Turn a small gear motor's rotation into the swing of a lock hook. One per machine, 1,200 a year.

Datum is the motor shaft's axis, with z = 0 at the part's foot, 2 mm clear of the plate that the motor hangs on. The shaft is 6 mm across, ends at z = 14 and has a flat 0.5 mm deep. A dowel pin, 5 x 20 mm, drives the hook. It stands 8 mm off the axis, on the side away from the flat. The hook is 5 mm thick, its near face at z = 18.5, and its slot is 5.3 mm wide.

Allow 100 N across the pin, so 0.8 N·m on the shaft, in both directions. The crank must come off again when the motor is changed.

A fixed stud leaves a radius of 23 mm free round the axis; at the very foot, two screw heads leave 14 mm. From z = 13 up, the moving link to the second hook leaves 19 mm. The space is dry.

A plain round disc does the job of an arm and needs no milling. I saw it from 26 mm bright bar in free-cutting steel, which drills and taps easily.

The diameter follows from the pin. At 8 mm throw, a 26 mm bar leaves 2.5 mm of steel on both sides of the pin's hole, towards the bore and towards the outside.

The length is 18 mm, which brings the end face to 0.5 mm from the hook. The pin then overhangs only 3 mm to the hook's middle, and 100 N bends it with about 24 MPa. Its hole is 4.97 mm, a press fit, and runs right through.

An M4 set screw, 7 mm above the foot, presses on the shaft's flat. It sits opposite the pin, where there are 10 mm of steel for its thread, and lets the crank come off.

Bore, pin hole and thread are made in one jig, so the throw stays true.

CAD program (build123d, mm):

```python
"""Crank."""

from build123d import *

X = Vector(1, 0, 0)
Z = Vector(0, 0, 1)
CUT = Mode.SUBTRACT
THROW = 8
CRANK_D = 26
CRANK_L = 18
CRANK_SEAT = 4.97
SET_SCREW_Z = 7


def facing(at, way):
    return Plane(at, z_dir=way).location


def outline(*corners):
    """A closed outline; a corner's third number is its radius."""
    with BuildSketch() as shape:
        area = sum(a[0] * b[1] - a[1] * b[0] for a, b in zip(corners, corners[1:] + corners[:1]))
        Polygon(*[c[:2] for c in (corners if area > 0 else corners[::-1])], align=None)
        for x, y, radius in (c for c in corners if len(c) == 3):
            fillet(shape.vertices().sort_by_distance((x, y, 0))[0], radius)
    return shape.sketch


def turned(*corners):
    """A solid of revolution about z from its half section (r, z)."""
    with BuildPart() as body:
        with BuildSketch(Plane.XZ):
            add(outline(*corners))
        revolve(axis=Axis.Z)
    return body.part


def rods(d, starts, way, length, mode=Mode.ADD):
    with Locations(*[facing(p, way) for p in starts]):
        Cylinder(d / 2, length, align=(Align.CENTER, Align.CENTER, Align.MIN), mode=mode)


def holes(d, starts, way, depth):
    rods(d, starts, way, depth, CUT)


def washer(bore, d, t):
    return turned((bore / 2, 0), (d / 2, 0), (d / 2, t), (bore / 2, t))


with BuildPart() as crank:
    add(washer(6, CRANK_D, CRANK_L))
    holes(CRANK_SEAT, [(THROW, 0, 0)], Z, CRANK_L)
    holes(4, [Z * SET_SCREW_Z], -X, CRANK_D)

result = crank.part
```
